Inside the rubber-covered wedge of a DN50 gate valve, a stiff core carries 3.1 kN of water pressure to the seats and the stem's pull of up to 13 kN. Heights are from the bore axis with the valve shut. The rubber must be 2 mm thick at least and about 4.5 mm at the seals; outside it measures 26 mm in radius at the floor, 31 mm round the disc, and 19.5 mm from the middle to each face at the axis, leaning out 6° upward.

A loose nut, 38 wide, 36 along the bore and 22 high, sits at 33 mm and must not turn. The 18 mm stem thread comes from above and, with the wedge raised, reaches down to −23 mm. Guide caps with 2.5 mm walls, 14 thick and 1 to 51 mm high, end at ±39 mm. The top, with rubber, may reach 70 mm. It stands in water for decades; 5,000 a year are needed.

With the wedge raised, the stem's end reaches past the iron's floor, so the passage runs right through. One sand core forms it together with the nut's window, and ductile iron takes the pull. The casting is epoxy coated and primed for the rubber.

The faces lie 15 mm from the middle at the axis and the floor at 21.5 mm, which leaves 4.5 mm for rubber at the seals. The passage is 24 mm and the window 43 x 26.5, each with room for a 2 mm lining. Tongues 9 mm thick fill the guide caps.

A frame 59 mm wide and 30 thick surrounds the window. Its posts are 8 mm wide: 13 kN / (2 × 8 × 30) = 27 MPa, before bending. The bridge above is about 10 mm high, but the passage leaves only 4 mm of iron on each side of it. At full pull I estimate a local peak of 345 to 415 MPa there, which may yield. It needs a pull test.

CAD program (build123d, mm):

```python
"""Wedge core."""

from math import cos, radians, sin, tan
from build123d import *

LENGTH = 150
BORE_D = 50
DRAFT = 1.2
JOINT = 98
SEAT_Y, SEAT_SLOPE, FLANK = 18.5, 6, 40  # half the gap between the seats at the axis, and two angles
ROOM_Y = 24
SQUEEZE = 1
SKIN = 2
SEAL_T = 4.5
DISC_R = 31
PASSAGE_D = 20
TUBE_D = 36
SHOE_X, SHOE_Z, SHOE_T, SHOE_WALL, SHOE_DRAFT = (29, 39), (1, 51), 14, 2.5, 0.6  # nylon guide shoes
CAGE_X, CAGE_Y, CAGE_Z, CAGE_R, CAGE_EDGE = 31.5, 17, (-9.5, 70), 10, 4  # the frame round the nut, whose rubber top is the open stop
NUT_X = 19
NUT_Z = 33
NUT_H = 22
NUT_PLAY = 0.5
UP = (Align.CENTER, Align.CENTER, Align.MIN)


def rise(run, angle):
    return run * tan(radians(angle))


def prism(points, plane):
    """A profile run right through the valve, to trim with."""
    with BuildPart() as part:
        with BuildSketch(plane):
            Polygon(*points, align=None)
        extrude(amount=LENGTH, both=True)
    return part.part


def vee_outline(r, half, top, knee_r):
    """Seen along the bore: a floor of radius r, two flanks that leave it on a tangent, upright sides."""
    s, c = sin(radians(FLANK)), cos(radians(FLANK))
    knee = (half * s - r) / c
    with BuildSketch() as sketch:
        with BuildLine():
            ThreePointArc((-r * s, -r * c), (0, -r), (r * s, -r * c))
            Polyline((r * s, -r * c), (half, knee), (half, top), (-half, top), (-half, knee), (-r * s, -r * c))
        make_face()
        fillet([v for v in sketch.vertices() if abs(v.Y - knee) < 0.01], knee_r)
    return sketch.sketch


def between_seats(grow):
    """The taper between the two seats, grown on both faces."""
    side = [(SEAT_Y + grow + rise(z, SEAT_SLOPE), z) for z in (-BORE_D, 2 * JOINT)]
    return prism(side + [(-y, z) for y, z in side[::-1]], Plane.YZ)


def wedge_outline(floor, disc):
    with BuildSketch() as sketch:
        add(vee_outline(floor, disc, 0, 4))
        with BuildLine():
            arc = CenterArc((0, 0), disc, 0, 180)
            Line(arc @ 1, arc @ 0)
        make_face()
    return sketch.sketch


def tongue(inset):
    """A guide on the wedge's +x edge: the outside of its shoe or, inset by the shoe's wall, the iron in it."""
    (root, tip), (low, top) = SHOE_X, SHOE_Z
    with BuildPart() as part:
        with BuildSketch(Plane.YZ.offset(root - inset)):
            with Locations((0, (low + top) / 2)):
                Rectangle(SHOE_T - 2 * inset, top - low - 2 * inset)
        extrude(amount=tip - root, taper=SHOE_DRAFT)
        fillet(part.edges().group_by(Axis.X)[-1].filter_by(Axis.Y), 5 - inset)
        fillet([e for e in part.edges() if e.center().X > root and abs(e.center().Y) > 1], 1)
    return part.part


def cage(inset, draft=0):
    """The frame round the nut: the outside of the rubber or, inset by the skin, the iron in it."""
    low, top = CAGE_Z
    with BuildPart() as part:
        with BuildSketch(Plane.XZ) as sketch:
            with Locations((0, (low + top) / 2)):
                Rectangle(2 * (CAGE_X - inset), top - low - 2 * inset)
            fillet(sketch.vertices(), CAGE_R - inset)
        extrude(amount=CAGE_Y - inset, both=True, taper=draft)
        fillet(part.faces().filter_by(Axis.Y).edges(), CAGE_EDGE - inset)
    return part.part


def wedge_iron():
    """The wedge's casting before its passage and window are cored out."""
    with BuildPart() as part:
        with BuildSketch(Plane.XZ):
            add(wedge_outline(BORE_D / 2 + SQUEEZE - SEAL_T, DISC_R - SKIN))
        extrude(amount=ROOM_Y, both=True, taper=DRAFT)
        with BuildPart(mode=Mode.INTERSECT):
            add(between_seats(SQUEEZE - SEAL_T))
            Cylinder(TUBE_D / 2 - SKIN, LENGTH)
        Cylinder(TUBE_D / 2 - SKIN, CAGE_Z[1] - SKIN - 0.5, align=UP)  # the tube rises through the cage
        add(cage(SKIN, DRAFT))
        with PolarLocations(0, 2):
            add(tongue(SHOE_WALL))
    return part.part


def wedge_hollow(grow, half):
    """The nut's window and the stem's passage. The bridge over the window takes the opening pull on the nut's whole top."""
    with BuildPart() as part:
        with BuildSketch(Plane.XZ):
            with Locations((0, NUT_Z + (NUT_H + NUT_PLAY) / 2)):
                RectangleRounded(2 * (NUT_X + NUT_PLAY + grow), NUT_H + NUT_PLAY + 2 * grow, 1 + grow)
        extrude(amount=half, both=True)
        with Locations((0, 0, -NUT_Z)):
            Cylinder(PASSAGE_D / 2 + grow, NUT_Z + CAGE_Z[1] + half / 2, align=UP)
    return part.part


with BuildPart() as part:
    add(wedge_iron())
    add(wedge_hollow(SKIN, ROOM_Y), mode=Mode.SUBTRACT)

result = part.part
```
